This half case carries a floor robot's left wheel drive and swings 29° about the motor axis. Datum: that axis; u aft, v up, level outboard from the motor's face.

- Motor: 24.4 mm can, two M3 threads 17 mm apart on a line 120° from u. Its fitted pinion is 7.8 mm across.
- Gear pins, 2 mm with 2.2 mm knurls: (10.6, 6.1), (22.4, 9.5), (32.0, 1.3). Gears up to 19.2 mm across start at levels 1.9, 4.1 and 6.5.
- Output: (50, 5), in an 8 x 5 mm bush at levels 5 to 10; 28.3 mm gear from level 10.2.
- Lid: meets at level 8, with screw pilots at (−16.6, 0), (46.6, −14.3), (65.0, 17.6).
- Pivot: a 28 mm ring at levels −4.5 to −0.1, with a 26.6 mm mouth.
- Spring: pulls 7.3 N aft at (−7, 34), level 6; its hook must stay on.
- Peak output: 0.5 N m. Hair must stay out.
- 200,000 yearly.

One moulding can locate the motor, gears, pivot and spring, which keeps the gear centres true. I use ABS with 1.7 mm walls.

A 27.8 mm collar centres the can inside and turns in the 28 mm ring outside; it snaps in through the 26.6 mm mouth. An 8.4 mm hole lets the motor enter with its pinion fitted. The pins press into 2.1 mm bores, and the bush into a 7.94 mm seat. A rebate at the seam takes the lid's tongue and makes a longer path for hair.

A 3 mm thick lever carries the spring post. The hook pulls 3 mm above the lever: 7.3 × 3 = 22 N mm, or about 9 MPa in the notched 3.1 mm post, low enough for a lasting load in ABS. A 1.2 mm barb keeps the hook on. The notch beneath it lets the mould form the barb without a slide.

CAD program (OpenSCAD, mm):

```openscad
// Left gear case.

$fn = 128;
eps = 0.01;

DRAFT = 1;  // every upright wall leans
DEEP_DRAFT = 0.6;
SIDES = [1, -1];  // left, right
SMALL_CLEAR = 2.5;
SMALL_BOSS_D = 5;
PIVOT_Y = -38;
PIVOT_Z = 29;
AXLE_Y = 12;
AXLE_Z = 34;
DROP = 29;
CASE_X = 101;
CASE_SEAM = 8;
CASE_WALL = 1.7;
COLLAR_R = 14;
LEVER = [-7, 34];
SPRING_X = 107;
POST_D = 3.1;  // the lever's post, and the barb that keeps the spring's hook on it
POST_BARB = 1.2;
POST_BARB_W = 1.5;
COLLAR_L = 5;
WHEEL_MOTOR_D = 24.4;
WHEEL_MOTOR_HOLES = 17;
WHEEL_MOTOR_TURN = 120;
MESHES = [[0.5, 13, 36], [0.5, 12, 37], [0.6, 12, 30], [0.8, 12, 34]];  // module, teeth of the pinion and of the wheel; 60.5:1 in all
PIN_SEAT = 2.1;
GEAR_LEVELS = [1.9, 4.1, 6.5];
OUTPUT_LEVEL = 10.2;
BUSH_D = 8;
BUSH_L = 5;

function polar(radius, angle, about = [0, 0]) =
    [about[0] + radius * cos(angle), about[1] + radius * sin(angle)];

function bearing(a, b) = atan2(b[1] - a[1], b[0] - a[0]);

function dist(a, b) = norm([b[0] - a[0], b[1] - a[1]]);

// The centre of a gear that meshes with two others, on the right of the line from a to b.
function between(a, to_a, b, to_b) =
    let (span = dist(a, b))
    polar(to_a, bearing(a, b) - acos((to_a * to_a + span * span - to_b * to_b) / (2 * to_a * span)), a);

SPANS = [for (mesh = MESHES) mesh[0] * (mesh[1] + mesh[2]) / 2];
AXLE = [AXLE_Y - PIVOT_Y, AXLE_Z - PIVOT_Z];
PIN_0 = polar(SPANS[0], 30);
PIN_1 = polar(SPANS[1], 16, PIN_0);
PINS = [PIN_0, PIN_1, between(PIN_1, SPANS[2], AXLE, SPANS[3])];
CASE_OUTLINE = [
    [0, 0, COLLAR_R],
    [18.5, -20.3, -12],
    [AXLE[0], AXLE[1], 17],
    [PIN_1[0], PIN_1[1], 12.4]
];
CASE_EARS = [[-16.6, 0], polar(19.6, -100, AXLE), polar(19.6, 40, AXLE)];
EAR_CENTRES = [[0, 0], AXLE, AXLE];  // what each ear's root points to
WHEEL_MOTOR_SCREWS = [for (side = SIDES) polar(side * WHEEL_MOTOR_HOLES / 2, WHEEL_MOTOR_TURN)];
LEVER_OUTLINE = [[0, 8, 4], [LEVER[0], LEVER[1], 2.6]];

function centred(length, width) =
    [[-length, -width] / 2, [length, -width] / 2, [length, width] / 2, [-length, width] / 2];

// The outline of a belt that runs anticlockwise round circles [x, y, radius], moved outward by grow.
function belt(circles, grow = 0) =
    let (
        n = len(circles),
        normals = [
            for (k = [0 : n - 1])
                let (a = circles[k], b = circles[(k + 1) % n])
                bearing(a, b) - acos((a[2] - b[2]) / dist(a, b))
        ]
    )
    [
        for (k = [0 : n - 1])
            let (
                radius = circles[k][2] + grow,
                start = normals[(k + n - 1) % n],
                turn = ((normals[k] - start) % 360 + 360) % 360,
                sweep = turn - (radius < 0 ? 360 : 0),
                steps = ceil(abs(sweep) * $fn / 360)
            )
            for (i = [0 : steps]) polar(radius, start + sweep * i / steps, circles[k])
    ];

// A solid between two anticlockwise outlines with equally many points.
module loft(first, last, start, end) {
    n = len(first);
    low = start < end ? first : last;
    high = start < end ? last : first;
    polyhedron(
        points = concat(
            [for (p = low) [p[0], p[1], min(start, end)]],
            [for (p = high) [p[0], p[1], max(start, end)]]
        ),
        faces = concat(
            [[for (i = [0 : n - 1]) i]],
            [[for (i = [n - 1 : -1 : 0]) n + i]],
            [for (i = [0 : n - 1]) [i, n + i, n + (i + 1) % n]],
            [for (i = [0 : n - 1]) [i, n + (i + 1) % n, (i + 1) % n]]
        ),
        convexity = 6
    );
}

// A belt's outline, extruded from one level to another, that narrows by its draft.
module drafted_belt(circles, grow, start, end, draft) {
    lean = abs(end - start) * tan(draft);
    loft(belt(circles, grow), belt(circles, grow - lean), start, end);
}

// A disc, extruded from one level to another, that narrows by its draft.
module disc(diameter, start, end, draft = 0) {
    height = abs(end - start);
    narrow = diameter - 2 * height * tan(draft);
    translate([0, 0, min(start, end)])
        cylinder(h = height, d1 = start < end ? diameter : narrow, d2 = start < end ? narrow : diameter);
}

module holes(diameter, points, start, end) {
    for (at = points) translate(at) disc(diameter, start, end);
}

// A bore that narrows by its draft to a plain land at the floor.
module seat(diameter, points, mouth, floor, land = 2.9) {
    grip = floor + land;
    r = diameter / 2;
    for (at = points)
        translate(at)
            rotate_extrude()
                polygon([
                    [0, floor], [r, floor], [r, grip],
                    [r + (mouth - grip) * tan(DEEP_DRAFT), mouth], [0, mouth]
                ]);
}

// Half of a gear case, from its seam to its outer face, with the ears of its screws.
module gear_shell(ear_face) {
    difference() {
        union() {
            drafted_belt(CASE_OUTLINE, 0, CASE_SEAM, 0, DEEP_DRAFT);
            for (k = [0 : len(CASE_EARS) - 1]) {
                ear = CASE_EARS[k];
                root = polar(4, bearing(ear, EAR_CENTRES[k]), ear);
                hull()
                    for (at = [ear, root])
                        translate(at) disc(SMALL_BOSS_D + 0.4, CASE_SEAM, ear_face, DEEP_DRAFT);
            }
        }
        drafted_belt(CASE_OUTLINE, -CASE_WALL, CASE_SEAM + eps, CASE_WALL, DEEP_DRAFT);
        lap();
    }
}

// The rebate that takes the tongue on a lid's rim.
module lap() {
    play = 0.1;
    drafted_belt(CASE_OUTLINE, 0.8 - CASE_WALL + play, CASE_SEAM + eps, CASE_SEAM - 0.8 - play, 3);
}

// It centres the motor's can, and is the arm's inner journal.
module collar() {
    difference() {
        disc(2 * COLLAR_R - 0.2, eps, -COLLAR_L, DRAFT);
        disc(WHEEL_MOTOR_D + 0.1, 2 * eps, -COLLAR_L - eps, -DRAFT);
        translate(PINS[0]) disc(4.4, 2 * eps, -COLLAR_L - eps, -DRAFT);
    }
}

// The lever's plan, outside the case's outline moved by grow.
module lever_plan(grow) {
    difference() {
        polygon(belt(LEVER_OUTLINE));
        polygon(belt(CASE_OUTLINE, grow));
    }
}

module lever() {
    linear_extrude(3) lever_plan(-1);
    // The root of a lug on a leaning wall: its ends are plain, and its face is drafted.
    intersection() {
        linear_extrude(CASE_SEAM + 1) lever_plan(-0.5);
        drafted_belt(CASE_OUTLINE, 0.6, 3 - eps, CASE_SEAM, DRAFT);
    }
}

hook = SPRING_X - CASE_X;

// The barb points to where the hook bears at half the drop.
module on_post() {
    translate(LEVER) rotate(180 + DROP / 2) children();
}

module post() {
    translate(LEVER) disc(POST_D, 2, hook + 3.5, DEEP_DRAFT);
    on_post()
        translate([0, -POST_BARB_W / 2, hook + 1])
            cube([POST_D / 2 + POST_BARB, POST_BARB_W, 2.5]);
}

// The notch through which the mould forms the barb.
module barb_notch() {
    length = 3;
    width = POST_BARB_W + 0.4;
    lean = (hook + 1) * tan(DRAFT);
    on_post()
        translate([POST_D / 2 + 1.1, 0])
            loft(centred(length, width), centred(length - 2 * lean, width - 2 * lean), -eps, hook + 1);
}

module bosses() {
    for (k = [0 : len(PINS) - 1]) {
        top = GEAR_LEVELS[k] - 0.1;
        translate(PINS[k]) disc(4.6, 1, top, top - 1 < 3.01 ? 0 : DRAFT);  // those to 3 mm have no draft
    }
    translate(AXLE) disc(BUSH_D + 3.4, 1, OUTPUT_LEVEL - 0.2, DRAFT);
}

module left_gear_case() {
    difference() {
        union() {
            gear_shell(5);
            collar();
            lever();
            post();
            bosses();
        }
        barb_notch();
        seat(BUSH_D - 0.06, [AXLE], OUTPUT_LEVEL, OUTPUT_LEVEL - 0.2 - BUSH_L);
        translate(AXLE) disc(BUSH_D - 1.2, OUTPUT_LEVEL, CASE_WALL, DRAFT);
        seat(PIN_SEAT, [PINS[0], PINS[1]], CASE_SEAM, -eps);
        seat(PIN_SEAT, [PINS[2]], CASE_SEAM, 2.2);
        holes(8.4, [[0, 0]], -1, 3);  // the motor goes in with its pinion on
        holes(3.3, WHEEL_MOTOR_SCREWS, -1, 3);
        holes(SMALL_CLEAR, CASE_EARS, 4, CASE_SEAM + eps);
    }
}

left_gear_case();
```
